- Driven end shaft of a conveyor roller. Datum: the roller's end face, outward positive.
- Inside the roller two steel discs hold it, bored 30.3 mm, at -116 to -110 and -9 to -3 mm.
- It passes a 30 mm wide slot in a plate at 28 to 31 mm.
- A bearing insert of 25 mm bore sits at 33 to 67 mm; its housing holds it at 47 mm.
- A toothed pulley of 25 mm bore sits at 70 to 96.5 mm, with a keyway for an 8 × 7 × 22 mm key. Its belt runs at 87 mm.
- Torque 12 N m running, 30 N m peak. The roller puts 500 N radially on the bearing; the pulley's belt pulls with up to 700 N more.
- The journal must run true to the roller, which is welded.
- 300 a year.

The belt pulls 40 mm outside the bearing's seat: 700 × 40 = 28 N m, or 18 MPa in a 25 mm journal. Peak torque adds 10 MPa of shear there, and about 17 MPa where the keyway leaves 21 mm. S235 bar is ample, and it welds well to the discs.

The stub is turned from 30 mm bar, 217 mm long. The full diameter runs 120 mm into the roller, through both discs, so their spacing holds it straight. It steps down between 20 and 22.5 mm, before the plate's slot.

Welding pulls the shaft off line. The journal is therefore turned 0.45 mm oversize on the radius, to 25.88 mm, and ground to 24.98 mm once the roller core is welded. A stub turned straight to the ground size would leave nothing to grind true. The program shows the stub as turned.

The milled keyway is 8 mm wide, 22 mm long and 4 mm deep, centred at 83 mm under the pulley. The depth counts from the ground surface; from the turned one it is 4.45 mm. A 1 mm chamfer at the outer end, of which grinding leaves 0.55 mm, leads the bearing on.

The part in CadQuery (millimetres):

```python
"""Drive stub."""

import cadquery as cq

STUB_D = 30
JOURNAL_D = 25
STUB_IN = 120
STUB_SHOULDER = 20
DRIVE_OUT = 97
JOURNAL_STOCK = 0.45  # on the radius, ground off once the core is welded
KEY_W, KEY_H, KEY_L, KEY_DEPTH, KEY_AT = 8, 7, 22, 4, 83  # DIN 6885


def stub_profile(out, stock=0):
    """The ground shape, unless stock is added to the journal's radius for turning.

    Once the core is welded, the journals at both ends of the roller are ground in one setting, true to its tube.
    """
    r, j = STUB_D / 2, JOURNAL_D / 2 - 0.01 + stock
    return [(0, out), (j - 1, out), (j, out - 1), (j, STUB_SHOULDER + 2.5), (r, STUB_SHOULDER), (r, -STUB_IN), (0, -STUB_IN)]


key = (
    cq.Workplane(cq.Plane(origin=(0, JOURNAL_D / 2 - KEY_DEPTH, KEY_AT), xDir=(0, 0, 1), normal=(0, 1, 0)))
    .slot2D(KEY_L, KEY_W)
    .extrude(KEY_H)
)

stub = (
    cq.Workplane("XZ")
    .polyline(stub_profile(DRIVE_OUT, JOURNAL_STOCK))
    .close()
    .revolve(360, (0, 0, 0), (0, 1, 0))
    .cut(key)
)

result = stub
```
